In a robot's wrist the last axis is driven round a corner, and this gear is the driving half. Measure from the point where the two gear axes cross at right angles.

It is fixed to a bought reducer whose output face, 50 mm across, lies 40 mm from that point. The output stands 4 mm out of the reducer's case, which is 80 mm across and does not turn with it. The output has eight M4 threads on a 32 mm circle and four 4 mm pin holes on a 41 mm circle, each midway between two threads; the pin holes can be a few hundredths out. The mating gear has 26 teeth of module 3, and the ratio is 1:1.

Gear and reducer go in together through an 80 mm hole. Along this gear's axis, nothing may come nearer to the crossing point than 30.4 mm within a radius of 21 mm, 34 mm from there to a radius of 31, and 30.8 mm from there to 41. Torque is 16 N m rated and 48 at peak, in grease. Play must be close to nil, and the mesh must be adjustable. 4,000 a year.

At 48 N m the teeth carry 48 / 0.036 = 1.3 kN. With a face of 8 mm that is a bending stress of about 160 MPa, easy for 16MnCr5; case hardening is there for wear. The blank is turned, the 26 teeth are ball milled, and after hardening the pair is lapped to 0.01 mm of play.

The tooth crown is cut down to 79.4 mm, so that the gear passes the 80 mm hole on its reducer.

Its back has a ground 50 mm recess, 3.5 mm deep, that centres on the output. The web stops 0.5 mm short of the output's face. A picked shim fills that gap and sets the mesh.

Eight M4 clamp it. The four pin holes take slotted spring pins, which give where the holes of the two pieces differ; solid dowels would not.

CAD program (CadQuery, mm):

```python
"""Side mitre gear."""

import math
import cadquery as cq

LEAD_IN = 0.5
CLEARANCE = {3: 3.4, 4: 4.5, 5: 5.5, 6: 6.6, 8: 9, 10: 11, 16: 18}


def polar(r, angle):
    return r * math.cos(math.radians(angle)), r * math.sin(math.radians(angle))


def ring(pcd, count, phase=0):
    return [polar(pcd / 2, phase + 360 * k / count) for k in range(count)]


SHIM_T = 0.5  # shims are picked, in steps of 0.01, to close a lapped pair of gears to its backlash
LAPPED = 0.005  # each gear's share of that backlash
WRIST_WAVE_CASE_D, WRIST_WAVE_OUTPUT_L = 80, 20
WAVE_OUTPUT_D = 50
WAVE_OUTPUT_RING, WAVE_DOWEL_RING = ring(32, 8, 22.5), ring(41, 4, 45)
CHEEK_FLOOR = 60
WAVE_OUTPUT_Y = CHEEK_FLOOR - WRIST_WAVE_OUTPUT_L
MITRE_MODULE, MITRE_TEETH, MITRE_FACE, MITRE_BACKLASH = 3, 26, 8, LAPPED
MITRE_FRONT, MITRE_BACK = 35, 43
SIDE_MITRE_BOLT_SIZE, SIDE_MITRE_DOWEL_D = 4, 4
SIDE_MITRE_GRIP = WAVE_OUTPUT_Y - MITRE_FRONT


def tooth_angle(module, teeth, backlash, r):
    """Half the angle that a 20 degree involute tooth takes up at radius r."""
    involute = lambda a: math.tan(a) - a
    base = module * teeth / 2 * math.cos(math.radians(20))
    return math.degrees((math.pi / 2 - backlash / module) / teeth + involute(math.radians(20)) - involute(math.acos(min(base / r, 1))))


MITRE_CONE = MITRE_MODULE * MITRE_TEETH / math.sqrt(2)
MITRE_TOE = 1 - MITRE_FACE / MITRE_CONE
MITRE_CROWN_R = WRIST_WAVE_CASE_D / 2 - 0.3  # screwed to its reducer, the gear passes through an 80 mm hole
MITRE_HUB_D = 74


def on_cone(height, share=1):
    """(radius, z) of the point that stands so high above the pitch cone at the heel, drawn in toward the tip by share."""
    return share * (MITRE_CONE + height) / math.sqrt(2), share * (MITRE_CONE - height) / math.sqrt(2)


def mitre_flank(heights=(-0.85, -0.6, -0.3, 0.1, 0.55, 1.05)):
    """(height, aside) points up one side of the tooth gap that lies on +x, at the heel; heights in modules."""
    teeth, points = MITRE_TEETH * math.sqrt(2), []
    for height in heights:
        r = MITRE_CONE + height * MITRE_MODULE
        up, aside = polar(r, 180 / teeth - tooth_angle(MITRE_MODULE, teeth, MITRE_BACKLASH, r))
        points.append((up - MITRE_CONE, aside))
    return points


def mitre_rim():
    """The turned outline of the toothed rim, from the front face to the back."""
    r, z = on_cone(MITRE_MODULE, MITRE_TOE)
    return [(r + z - MITRE_FRONT - 0.6, MITRE_FRONT), (r - 0.6, z), (r, z), (MITRE_CROWN_R, MITRE_CROWN_R * z / r), (MITRE_CROWN_R, MITRE_BACK - 4), (MITRE_HUB_D / 2, MITRE_BACK)]


SIDE_MITRE = [(10, MITRE_FRONT), *mitre_rim(), (WAVE_OUTPUT_D / 2 + LEAD_IN, MITRE_BACK), (WAVE_OUTPUT_D / 2, MITRE_BACK - LEAD_IN),
              (WAVE_OUTPUT_D / 2, WAVE_OUTPUT_Y - SHIM_T), (10, WAVE_OUTPUT_Y - SHIM_T)]

# The tooth gap, drawn square to the pitch cone at the heel: x up from the cone, y aside
left = mitre_flank()
right = [(up, -aside) for up, aside in left]
radius, z = on_cone(0)
gap = (
    cq.Workplane(cq.Plane(origin=(radius, 0, z), xDir=(1, 0, -1), normal=(1, 0, 1)))
    .spline(left)
    .lineTo(left[-1][0] + math.sqrt(2), 0)
    .lineTo(*right[-1])
    .spline(right[::-1])
    .threePointArc((-1.25 * MITRE_MODULE, 0), left[0])
    .wire()
    .val()
)
cutter = cq.Solid.makeLoft([gap.scale(share) for share in (0.7, 1.1)], True)

gear = cq.Workplane("XZ").polyline(SIDE_MITRE).close().revolve(360, (0, 0, 0), (0, 1, 0))
gear = (
    gear.copyWorkplane(cq.Workplane("XY"))
    .polarArray(0, 0, 360, MITRE_TEETH)
    .cutEach(lambda loc: cutter.moved(loc))
)

# Screw and dowel holes, from the front face
gear = (
    gear.copyWorkplane(cq.Workplane("YX", origin=(0, 0, MITRE_FRONT)))
    .pushPoints(WAVE_OUTPUT_RING)
    .hole(CLEARANCE[SIDE_MITRE_BOLT_SIZE], SIDE_MITRE_GRIP)
    .pushPoints(WAVE_DOWEL_RING)
    .cskHole(SIDE_MITRE_DOWEL_D, SIDE_MITRE_DOWEL_D + 2 * LEAD_IN, 90, SIDE_MITRE_GRIP)
)

result = gear
```
